This is the wearing face of a feed pushing robot's bow. It lies on a 4 mm switching mat over a steel former, and legs must be felt through it.
- Stations run along a line 8 mm outside the mat, from the left: radius 460 through 64°, 381 mm straight, radius 165 through 102°, then straight.
- Former and mat begin 35 mm above the floor. A wiping lip behind reaches down to 2 mm.
- A floating hood's rim passes over it at 304 mm. A side panel begins at station 1643.
- M8 at stations 137, 501, 865, 1229 and 1593, heights 140 and 258.
- M5 at every 121 from 33 to 1606, height 50; also at (872, 211), (872, 200) and (1001, 64).
- Feed: 1.8 kN over about 673 × 285 mm. Silage acid, abrasion.
- 50 a year.

Steel would spread a shin's push over the whole mat and hide it, so the face is rubber: fabric-reinforced natural rubber, 8 mm thick. That is soft enough to pass a local push on, and the fabric keeps it from stretching between bolts.

It is laser-cut flat, laid round a form of the bow and drilled there, so that the holes line up once it is bent. No mould is needed.

It runs from station 4 to 1640, 3 mm short of the side panel, and from 10 to 295 mm high, 9 mm under the hood's rim. The lowest 25 mm hang free below the former. Mean feed pressure is 9.4 kPa; at twice that near the floor, the foot bends with about 0.6 MPa, little for this rubber. The lip wipes the last 10 mm, so the skirt itself doesn't drag. M8 bolts get 9 mm holes, and M5 screws 6 mm.

The part in CadQuery (millimetres):

```python
"""Skirt. Fabric-reinforced rubber: the plough's wearing face, bolted to the former over the switching mat."""

import math
import cadquery as cq

HALF, LENGTH = 485, 1190
TAIL = LENGTH / 2
NOSE_X, NOSE_R = -188, 165
SWEEP, LEFT_R = 26, 460
RIGHT_LEAN = 14
BODY_RIGHT, BODY_TAIL, RIGHT_R, TAIL_R = 465, 566, 60, 55
SKIRT_Z, SKIRT_TOP, SKIRT_T, SKIRT_RUN = 10, 295, 12, (4, 1640)
COLUMN_FIRST, COLUMN_PITCH, COLUMN_ZS = 137, 364, (258, 140)
ROW_FIRST, ROW_PITCH, ROW_COUNT, ROW_Z = 33, 121, 14, 50
NOSE_SCREWS = [(872, 211), (872, 200), (1001, 64)]
MAT_T = 4
FACE_T = SKIRT_T - MAT_T
CLEAR = {3: 3.4, 4: 4.5, 5: 5.5, 6: 6.6, 8: 9, 10: 11, 12: 13.5}


def tan(degrees):
    return math.tan(math.radians(degrees))


def way(degrees):
    return cq.Vector(math.cos(math.radians(degrees)), math.sin(math.radians(degrees)), 0)


def corners():
    """The plan's corners with their radii, clockwise from the left shoulder."""
    centre = cq.Vector(NOSE_X, NOSE_R - TAIL, 0)
    nose = centre + way(225 + (SWEEP + RIGHT_LEAN) / 2) * (NOSE_R / math.cos(math.radians(45 + (SWEEP - RIGHT_LEAN) / 2)))
    return [
        (cq.Vector(HALF, nose.y + (HALF - nose.x) * tan(SWEEP), 0), LEFT_R),
        (nose, NOSE_R),
        (cq.Vector(-BODY_RIGHT, nose.y + (BODY_RIGHT + nose.x) / tan(RIGHT_LEAN), 0), RIGHT_R),
        (cq.Vector(-BODY_RIGHT, BODY_TAIL, 0), TAIL_R),
        (cq.Vector(HALF, BODY_TAIL, 0), TAIL_R),
    ]


def legs():
    """The outline's arcs and straights: run at the start, length, start point, outward direction, radius."""
    turns, points, found, run, out = (90 - SWEEP, 90 + SWEEP - RIGHT_LEAN, RIGHT_LEAN, 90, 90), corners(), [], 0, 0
    for (point, radius), (after, after_radius), turn, after_turn in zip(points, points[1:], turns, turns[1:]):
        tangent, arc = radius * tan(turn / 2), radius * math.radians(turn)
        straight = (after - point).Length - tangent - after_radius * tan(after_turn / 2)
        found.append((run, arc, point - way(out - 90) * tangent, out, radius))
        out -= turn
        straight += after_radius if len(found) == 7 else 0
        found.append((run + arc, straight, point + way(out - 90) * tangent, out, None))
        run += arc + straight
    return found


def station(run, inset=0, z=0):
    """The plane that touches the outline at that run: its z points outward, its x up."""
    first, _, start, out, radius = [leg for leg in legs() if leg[0] <= run + 1e-6][-1]
    if radius:
        centre, out = start - way(out) * radius, out - math.degrees((run - first) / radius)
        point = centre + way(out) * radius
    else:
        point = start + way(out - 90) * (run - first)
    return cq.Plane(point - way(out) * inset + cq.Vector(0, 0, z), xDir=(0, 0, 1), normal=way(out))


def stretches(start, end):
    """The legs between two runs: from, to, radius."""
    return [(max(first, start), min(first + length, end), radius) for first, length, _, _, radius in legs() if first < end and first + length > start]


def follow(sketch, course, depth):
    """Draws on along the outline, at a depth inside it."""
    for a, b, radius in course:
        middle, last = [station(run, depth).origin for run in ((a + b) / 2, b)]
        if radius:
            sketch = sketch.threePointArc((middle.x, middle.y), (last.x, last.y))
        else:
            sketch = sketch.lineTo(last.x, last.y)
    return sketch


def band(start, end, thick, bottom):
    """A strip that follows the outline, seen from above."""
    there = stretches(start, end)
    back = [(b, a, radius) for a, b, radius in reversed(there)]
    first, turn = station(start).origin, station(end, thick).origin
    sketch = cq.Workplane("XY", origin=(0, 0, bottom)).moveTo(first.x, first.y)
    sketch = follow(sketch, there, 0).lineTo(turn.x, turn.y)
    return follow(sketch, back, thick).close()


def bent_strip(start, end, thick, bottom, top, holes):
    """A sheet rolled to the outline, with holes (run, z, width)."""
    strip = band(start, end, thick, bottom).extrude(top - bottom)
    for run, z, d in holes:
        strip = strip.cut(cq.Workplane(station(run, -2, z)).circle(d / 2).extrude(-(thick + 4)))
    return strip


COLUMNS = [(run, z) for run in range(COLUMN_FIRST, SKIRT_RUN[1], COLUMN_PITCH) for z in COLUMN_ZS]
ROW = [(ROW_FIRST + k * ROW_PITCH, ROW_Z) for k in range(ROW_COUNT)]
BOLT_HOLES = [(*bolt, CLEAR[8]) for bolt in COLUMNS]
ROW_HOLES, NOSE_HOLES = [[(*screw, 6) for screw in screws] for screws in (ROW, NOSE_SCREWS)]
SKIRT_HOLES = [*BOLT_HOLES, *NOSE_HOLES, *ROW_HOLES]

result = bent_strip(*SKIRT_RUN, FACE_T, SKIRT_Z, SKIRT_TOP, SKIRT_HOLES)
```
